Two parallel robot rods are drawn together by an extension spring of 3 mm wire, and this piece links the spring's hook to one rod. The rod end is 19 mm across. On both sides of it, on one cross axis, stand plastic bushes with 8 mm barrels that run from 9.5 to 12.5 mm from the rod's centre, each with a 10 mm head outside. The spring pulls square to that axis with 260 N, and must stay centred while the link rocks up to 40° either way. The hook needs room between link and rod end. Spray and cleaning agents reach it. 2400 a year.

I make it a U of 2 mm strip, laser-cut flat and bent twice. Hard 301 resists rust and keeps its shape; being hard, it wants a generous bend, so the inside radius is 8 mm, four thicknesses.

The legs are 20 mm apart inside and clear the rod end by 0.5 mm a side. They end in round eyes, 13 mm wide with 8.3 mm holes. The bow's inner face is 21.5 mm from the pin axis, which leaves 12 mm to the rod end for the 3 mm hook.

Two notches, 3.2 mm wide, narrow the bow to a 9 mm waist, and the wire lies in them and can't wander. That waist is the weakest section: as a simple beam it sees 260 × 22/4 = 1430 N mm on 6 mm³, or 240 MPa, which hard strip carries easily.

CAD program (CadQuery, mm):

```python
"""Stirrup. It swings about x, and its bow lies toward -y."""

import cadquery as cq

STIRRUP_T, STIRRUP_W, STIRRUP_GAP, STIRRUP_REACH, STIRRUP_EYE, STIRRUP_BEND = 2, 13, 20, 21.5, 8.3, 8  # hard strip, bent on four thicknesses
STIRRUP_WAIST = 9
STIRRUP_NOTCH = 3.2


t, r, x, y = STIRRUP_T, STIRRUP_BEND, STIRRUP_GAP / 2, -STIRRUP_REACH
stirrup = (
    cq.Workplane("XY")
    .moveTo(x, 0)
    .lineTo(x, y + r)
    .tangentArcPoint((x - r, y), relative=False)
    .lineTo(-x + r, y)
    .tangentArcPoint((-x, y + r), relative=False)
    .lineTo(-x, 0)
    .lineTo(-x - t, 0)
    .lineTo(-x - t, y + r)
    .tangentArcPoint((-x + r, y - t), relative=False)
    .lineTo(x - r, y - t)
    .tangentArcPoint((x + t, y + r), relative=False)
    .lineTo(x + t, 0)
    .close()
    .extrude(STIRRUP_W / 2, both=True)
)
for start in (x, -x - t):
    stirrup = stirrup.union(
        cq.Workplane("YZ", origin=(start, 0, 0)).circle(STIRRUP_W / 2).extrude(t)
    )
stirrup = stirrup.cut(
    cq.Workplane("YZ").circle(STIRRUP_EYE / 2).extrude(STIRRUP_GAP, both=True)
)
stirrup = stirrup.cut(
    cq.Workplane("XZ", origin=(0, y, 0))
    .rarray(1, STIRRUP_WAIST + STIRRUP_W, 1, 2)
    .slot2D(STIRRUP_W, STIRRUP_NOTCH, 90)
    .extrude(t)
)

result = stirrup
```
